We need the fore-and-aft members of two battery racks on a field cart, four for the year, two to a rack. Datum is the rear face of an upright leg of 25.4 mm square tube with a 3.175 mm wall; your piece is welded there and runs straight back, level.

Between the two members stand two batteries, one behind the other. Their cases are 254 mm wide, and the rear one ends 368.5 mm behind the datum. The members' centres are 305 mm apart. A cross-member of the same tube closes the rack across their rear ends and brings 135 N down on each, doubled over ruts. A diagonal strut meets the underside 60 mm behind the datum. Expect rain, mud and some battery acid.

This is a short cantilever with its load at the tip. I use the legs' own 25.4 by 3.175 mm tube in S355, so the workshop buys one section and the welds join equal walls.

At 2 g the tip load is 270 N. With the strut ignored, it acts about 400 mm from the leg: 270 × 400 / 1,720 mm³ = 63 MPa. The tube is far stronger than needed, but a lighter section would save little on four short pieces.

The length is 387 mm, which passes the rear case by 18.5 mm. At 305 mm centres the clear width is 279.6 mm, so a 254 mm case has 12.8 mm on each side. Both ends are sawn square, because one butts on the flat leg and the other on the flat cross-member. There are no holes to let water in. It is painted with the frame after welding.

CAD program (CadQuery, mm):

```python
"""Rack side."""

import cadquery as cq

TUBE, WALL, TUBE_R = 25.4, 3.175, 4
RACK_L = 387


def tube(length):
    """Frame tube along x from 0."""
    bore = (
        cq.Workplane("YZ")
        .rect(TUBE - 2 * WALL, TUBE - 2 * WALL)
        .extrude(length)
        .edges("|X")
        .fillet(TUBE_R - WALL)
    )
    return (
        cq.Workplane("YZ")
        .rect(TUBE, TUBE)
        .extrude(length)
        .edges("|X")
        .fillet(TUBE_R)
        .cut(bore)
    )


result = tube(RACK_L)
```
